Cover for the open top and front of a drive housing at the tip of a load arm. Lengths run forward from the upright drive axis, heights from the housing's lower edge.

- Two housing sides, outer faces 336 mm apart. Their rim runs from -320 to +58 at height 460, slopes down to +189 at height 69.5, then drops straight to 0; both corners are rounded to 4 mm
- Support under the top: a cross bar 40 mm wide, centred at -287
- Support behind the front: the edge of a 20 mm floor plate, centred at height 50
- A cable inside reaches to 5 mm under the rim's top
- Must come off in one piece for greasing and for changing the motor, and be light enough for one person
- Keeps cutting dust out; the arm starts and stops hard
- 120 a year

Top, slope and front form one strip of constant width, so the lid is a single 3 mm sheet of DC01 with two bends, of about 71° and 19°. It has no side flanges: the sheet lies on the rims and ends flush with the housing's outer faces at 336 mm. Nothing protrudes inward, where the cable has only 5 mm.

The bends do the stiffening, and three M5 screws hold it. Two go into the cross bar, 110 mm either side of the middle, and one into the edge of the floor plate, so top and front are both held when the arm stops. The lid weighs about 7 kg, which one person can lift off.

Bare sheet on bare rims would let fine dust in, since between the cross bar and the front screw no screw presses it down for almost 780 mm. So the lid closes on a soft foam strip of 10 x 5 mm, glued to the inside of both housing sides along the rim, to the front of the cross bar and on top of the floor plate along its front edge. Its pieces butt at the corners and form a closed ring, standing 2 mm proud so that the lid squeezes it.

The foam is a grade that gives about 15 kPa when squeezed by a fifth. At 5 mm thick it pushes back with 75 N a metre, or 150 N a metre for both sides. Over the longest span, 430 mm from the upper bend to the front screw, that bows the sheet by about 0.4 mm, even taken as hinged at both ends. Some 1.6 mm of squeeze is left, so the three screws are enough.

The housing's designer is asked to fill the slit between the cross bar and the housing's back wall, 0.4 mm at its narrowest, with sealant, or dust gets in behind the bar.

It is laser-cut, folded with an inner radius of 3 mm, and powder coated. A press brake is enough for 120 a year.

The model, in build123d:

```python
"""Head lid.

Drawn on its side: x runs forward, y up and z across from the middle, so NEAR points down and TOP across.
The drive axis lies at x = 2120, and the housing's lower edge at y = 1350.
The foam strip that the lid squeezes is glued to the housing, and isn't drawn.
"""

import math
from build123d import *

REACH = 2120  # from the origin forward to the drive axis
HEAD_V = 168
HEAD_BACK_T = 8
LID_T = 3
HEAD_Z, HEAD_TOP, HEAD_KNEE = 1350, 1813, 1420
HEAD_BACK, HEAD_FRONT = (1948, 1800), (2312, 2180)  # x at the bottom and at the top
LEAN = math.atan2(HEAD_BACK[0] - HEAD_BACK[1], HEAD_TOP - HEAD_Z)
HEAD_FLOOR_Z, HEAD_FLOOR_T, TIE_W, TIE_T, TIE_HOLES = 1390, 20, 40, 10, 110
CLEAR = {3: 3.4, 4: 4.5, 5: 5.5, 6: 6.6, 8: 9, 10: 11, 12: 13.5, 16: 17.5}
UP = (Align.CENTER, Align.CENTER, Align.MIN)
FRONT = (1, 0, 0)
BACK = (-1, 0, 0)
FAR = (0, 1, 0)
NEAR = (0, -1, 0)
TOP = (0, 0, 1)
CUT = Mode.SUBTRACT


def at(point, way=TOP, across=None):
    """A place whose z points along way."""
    return Location(Plane(origin=point, x_dir=across or (FAR if abs(way[0]) > 0.9 else FRONT), z_dir=way))


def rod(points, way, d, length, mode=Mode.ADD):
    with Locations(*(at(p, way) for p in points)):
        Cylinder(d / 2, length, align=UP, mode=mode)


def drilled(points, way, d, depth):
    rod(points, way, d, depth, CUT)


def folded(path, t, plane=Plane.XY):
    """The section of a sheet whose middle follows path, bent at an inner radius of one thickness."""
    with BuildSketch(plane) as sketch:
        with BuildLine():
            FilletPolyline(*path, radius=1.5 * t)
        trace(line_width=t)
    return sketch.sketch


def back_at(z):
    """Where the tip housing's leaning back lies at that height."""
    return HEAD_BACK[0] - (z - HEAD_Z) * math.tan(LEAN)


NOSE_LEAN = math.atan2(HEAD_FRONT[0] - HEAD_FRONT[1], HEAD_TOP - HEAD_KNEE)


def lid_path(inset):
    """The tip housing's top and front, so far under their outer faces."""
    return [(HEAD_BACK[1], HEAD_TOP - inset), (HEAD_FRONT[1] - inset * math.tan(math.pi / 4 - NOSE_LEAN / 2), HEAD_TOP - inset), (HEAD_FRONT[0] - inset, HEAD_KNEE - inset * math.tan(NOSE_LEAN / 2)), (HEAD_FRONT[0] - inset, HEAD_Z)]


FLOOR_U = (back_at(HEAD_FLOOR_Z) + HEAD_BACK_T / math.cos(LEAN) - REACH, HEAD_FRONT[0] - LID_T - REACH)
FLOOR_EDGE = (FLOOR_U[1], 0, HEAD_FLOOR_T / 2)
TIE_U = math.ceil(back_at(HEAD_TOP - LID_T - TIE_T) + HEAD_BACK_T / math.cos(LEAN)) + TIE_W / 2
TIE_Z = HEAD_FLOOR_Z + FLOOR_EDGE[2]

with BuildPart() as lid:
    extrude(folded(lid_path(LID_T / 2), LID_T), amount=HEAD_V, dir=TOP, both=True)
    drilled([(TIE_U, HEAD_TOP, s * TIE_HOLES) for s in (-1, 1)], NEAR, CLEAR[5], LID_T)
    drilled([(HEAD_FRONT[0], TIE_Z, 0)], BACK, CLEAR[5], LID_T)

result = lid.part
```
